- Five-inch, three-blade propeller for a racing quadcopter, turning counter-clockwise seen from above.
- It sits on a flat motor top 13.6 mm across. The 5 mm shaft stands 13.3 mm above that face and is threaded from 3.5 mm up.
- A lock nut 6.8 mm tall, with an 11 mm flange, clamps it and needs its whole height on the shaft.
- The next rotor's axis is 148.5 mm away. At the propeller's height, the craft's cover comes within about 68 mm of this one, and the knob that locks the cover at the tail within 66.6 mm.
- Thrust: 16 N at 27,000 rpm from a standstill. In fast flight it turns 32,000 rpm, and the craft must reach 180 km/h.
- It strikes gates and grass, and is a regular spare.
- 6,000 a year go out on new craft.

Blades that hit gates should flex before they shatter, so I mould the propeller in polycarbonate, in one piece.

It is 129.9 mm across, which keeps about 3 mm from the cover, but only 1.6 mm from the cover's knob. For speed, the blade at 50 mm radius rises 3.8 mm over a 10 mm run: a pitch of 119 mm. At 32,000 rpm that is 64 m/s or 229 km/h, which leaves room for slip above 180. Further in, the pitch is lower (69 mm at 30 mm radius), so both thrust and top speed need tests.

The sections are cambered aerofoils. They thin from about 4.0 mm at the hub, where pull and bending are greatest, to 1.3 mm outboard. The trailing edge ends on a 0.6 mm land, because a sharper one is hard to fill; it costs some drag.

The hub is 13 mm across and 6.5 mm high, exactly what the shaft leaves under a full nut. Its bore is 5.1 mm. Six small pockets from below thin the hub's thick plastic, so that it cools more evenly.

The model, in build123d:

```python
"""Propeller CCW."""

import functools
from build123d import *

UP = (Align.CENTER, Align.CENTER, Align.MIN)
DRAFT = 1
HUB_D, HUB_H, HUB_BORE, HUB_CHAMFER, BLADES = 13, 6.5, 5.1, 0.4, 3
BLADE = [  # radius, leading edge y and z, trailing edge y and z, thickness along z
    (4.5, 4.2, 4.0, -4.2, 2.2, 5.0),  # the root flares into the hub
    (6.3, 3.8, 4.4, -3.9, 1.8, 4.3),
    (7.5, 3.8, 4.7, -4.0, 1.6, 3.8),
    (9.5, 4.3, 5.0, -4.7, 1.3, 3.2),
    (14, 6.0, 5.6, -6.8, 0.8, 2.3),
    (20, 7.1, 5.8, -7.8, 0.7, 1.8),
    (30, 7.1, 5.8, -6.8, 0.7, 1.6),
    (40, 6.6, 5.5, -5.3, 0.7, 1.5),
    (50, 5.9, 4.9, -4.1, 1.1, 1.4),
    (57, 5.1, 4.4, -3.4, 1.5, 1.4),
    (62, 3.4, 3.7, -3.0, 1.8, 1.4),
    (64.9, 0.0, 2.7, -2.8, 2.0, 1.4),
]
AEROFOIL = [(0, 0), (0.015, 0.2), (0.07, 0.39), (0.17, 0.48), (0.32, 0.5), (0.5, 0.49), (0.7, 0.48), (0.87, 0.44), (0.96, 0.35)]  # share of the chord, and of the thickness on each side
TRAILING_EDGE = 0.6
CAMBER = 0.045
HUB_POCKET_D, HUB_POCKET_AT, HUB_POCKET_DEPTH = 1.8, 4.5, 5


def camber_point(row, along, lift=0.0):
    """A point of a blade section: 0 is the leading edge and 1 the trailing edge."""
    radius, y0, z0, y1, z1, _ = row
    return Vector(radius, y0 + (y1 - y0) * along, z0 + (z1 - z0) * along + 4 * CAMBER * (y0 - y1) * along * (1 - along) + lift)


def blade_section(row):
    """An aerofoil with a round nose, and a tail that closes on a narrow land."""
    stations = [(along, share * row[-1]) for along, share in AEROFOIL] + [(1, TRAILING_EDGE / 2)]
    top, under = ([camber_point(row, along, side * half) for along, half in stations] for side in (1, -1))
    skin = top[::-1] + under[1:]
    return Face(Wire([Edge.make_spline(skin, parameters=list(range(len(skin)))), Edge.make_line(under[-1], top[-1])]))


@functools.cache
def make_propeller_ccw():
    with BuildPart() as blade:
        loft([blade_section(row) for row in BLADE])
    with BuildPart() as propeller:
        with BuildSketch():
            Circle(HUB_D / 2)
        extrude(amount=HUB_H, taper=DRAFT)
        with PolarLocations(0, BLADES, 180):
            add(blade.part)
        with Locations((0, 0, HUB_H)):
            CounterSinkHole(HUB_BORE / 2, HUB_BORE / 2 + HUB_CHAMFER, counter_sink_angle=90)
        with PolarLocations(HUB_POCKET_AT, 2 * BLADES, 30):
            Cone(HUB_POCKET_D / 2, HUB_POCKET_D / 2 - 0.1, HUB_POCKET_DEPTH, align=UP, mode=Mode.SUBTRACT)
    return propeller.part


result = make_propeller_ccw()
```
